This plate carries a generator's sockets, breakers and meter behind a window in a plastic housing. In front view, x right and y up, the window spans x −108 to 231 and y 213 to 367; 3.5 mm screws hold the plate at (−30, 203), (90, 203), (205, 203), (−85, 377), (55, 377) and (190, 377). A recess lies below the line from (−137, 256) to (−77, 203). Socket faces of 39.6 and 54 mm stand at (55, 273) and (124, 273), and two of 34 mm, flattened to 28.6 mm high, at (186, 273 ± 19.4). Their M3 screws are at ±(17, 18), ±(25, 25) and ±(15, 34) from (55, 273), (124, 273) and (186, 273). The meter needs 70 x 45 mm at (−38, 322); 10 mm breaker necks pass at (129, 338) and (195, 338). An M4 earth stud is welded at (75, 228). Yearly number: 50,000.

The earth stud settles the material: the plate must conduct and take a weld. It is DC01 steel, 1.2 mm thick, powder coated.

At this volume one compound die cuts the outline and every hole in a stroke, so the sockets, breakers and meter keep their places to each other. The outline is 362 x 184 mm with rounded corners, and overlaps the window all round to reach the six screws. Its lower left corner is cut off at a slant to clear the recess.

Socket openings are 0.6 mm larger than the faces, and breaker holes are 10.5 mm. Socket screws get 3.4 mm holes and housing screws 4 mm. The narrowest web, between a duplex face and its screw hole, is 1.9 mm, still more than the sheet's thickness, so the punches can cut it cleanly.

The part in FreeCAD (millimetres):

```python
"""Panel plate."""

import FreeCAD as App
import Part
from FreeCAD import Vector

PLATE = 1.2
PLATE_SCREWS = [(-30, 203), (90, 203), (205, 203), (-85, 377), (55, 377), (190, 377)]
PLATE_PLAN = [(-122, 259), (-58, 198), (228, 198), (240, 210), (240, 352), (210, 382), (-122, 382)]
METER, METER_HOLE, BREAKERS = (-38, 322), (70, 45, 1), [(129, 338), (195, 338)]
OUTLET_Y = 273
OUTLETS = {"L5-30": (55, 50, 52, 39.6, [0]), "TT-30": (124, 66, 66, 54, [0]), "5-20": (186, 46, 84, 34, [-19.4, 19.4])}


def outlet_screws(kind):
    x, width, height, *_ = OUTLETS[kind]
    return [(x + s * (width / 2 - 8), OUTLET_Y + s * (height / 2 - 8)) for s in (-1, 1)]


def outlet_faces(kind, height, play=0):
    x, _, _, d, centres = OUTLETS[kind]
    spots = [(x, OUTLET_Y + y) for y in centres]
    faces = cylinders(spots, d + 2 * play, height)
    if len(centres) == 2:
        w, h = d + 9, 28.6 + 2 * play
        flats = [Part.makeBox(w, h, height, Vector(px - w / 2, py - h / 2, 0)) for px, py in spots]
        faces = [face.common(flat) for face, flat in zip(faces, flats)]
    return faces


def cylinders(points, diameter, height):
    return [Part.makeCylinder(diameter / 2, height, Vector(x, y, 0)) for x, y in points]


def upright_edges(shape):
    return [e for e in shape.Edges if abs(e.tangentAt(e.FirstParameter).z) > 0.99]


# The top left corner is rounder than the others
top_left = Vector(*PLATE_PLAN[-1], PLATE / 2)


def at_top_left(edge):
    return edge.CenterOfMass.distanceToPoint(top_left) < 0.01


outline = Part.makePolygon([Vector(x, y, 0) for x, y in PLATE_PLAN + PLATE_PLAN[:1]])
plate = Part.Face(outline).extrude(Vector(0, 0, PLATE))
plate = plate.makeFillet(8, [e for e in upright_edges(plate) if not at_top_left(e)])
plate = plate.makeFillet(20, [e for e in upright_edges(plate) if at_top_left(e)])

width, height, radius = METER_HOLE
meter_hole = Part.makeBox(
    width, height, PLATE, Vector(METER[0] - width / 2, METER[1] - height / 2, 0)
)
meter_hole = meter_hole.makeFillet(radius, upright_edges(meter_hole))

plate = plate.cut(
    [meter_hole] + cylinders(BREAKERS, 10.5, PLATE) + cylinders(PLATE_SCREWS, 4, PLATE)
)

for kind in OUTLETS:
    plate = plate.cut(
        outlet_faces(kind, PLATE, 0.3) + cylinders(outlet_screws(kind), 3.4, PLATE)
    )

result = plate
Part.show(result)
```
